An operator's pendant hangs from a swivel arm on the 2 mm steel roof of a control cabinet, and the roof needs a stiffener beside the arm's foot. The swivel's axis is 72 mm from the outer face of the cabinet's end wall and 88 mm from the inner face of its back wall, above a 104 mm hole that must stay open; arm and pendant tip about the end wall or the back wall with up to 170 N m (estimated). From the back wall to the folded edge over the doors is 806 mm, and at that edge a return of the fold leaves 36 mm under the roof sheet. It is dry inside, and 40 cabinets are built a year.

A 60 x 30 x 3 mm box tube in S235 lies flat against the roof, 157 mm from the end wall to its middle. That is as near to the arm as the hole allows, with 3 mm between them. End wall and beam then share the load, and the beam's part is 170 / 0.157 = about 1.1 kN.

Laid flat, the tube is 30 mm high and passes over the door edge's return with 6 mm to spare; upright it would not fit. The load acts 88 mm from the back wall, so the bending moment is 1,100 x 88 x 716 / 804 = 86 N m. On 4,530 mm³, rounded corners allowed for, that is about 19 MPa; 170 N m about the back wall would add 38.

Sawn to 804 mm, the tube butts against the back wall and ends 2 mm short of the front fold. It is welded to roof and back wall, then coated with the cabinet.

CAD program (CadQuery, mm):

```python
"""Roof beam. y runs toward the doors from the outer face of the cabinet's back wall; x and z start from the tube's middle."""

import cadquery as cq

SHEET = 2
TUBE_WALL = 3
CABINET_W = 810
ROOF_BEAM = (60, 30)


def box_tube(width, height, wall, start, end):
    """A rounded box tube along Y, from start to end."""
    length = end - start
    middle = (0, (start + end) / 2, 0)
    outer = cq.Workplane("XY").box(width, length, height).edges("|Y").fillet(2 * wall)
    inner = (
        cq.Workplane("XY")
        .box(width - 2 * wall, length, height - 2 * wall)
        .edges("|Y")
        .fillet(wall)
    )
    return outer.cut(inner).translate(middle)


result = box_tube(*ROOF_BEAM, TUBE_WALL, SHEET, CABINET_W - 2 * SHEET)
```
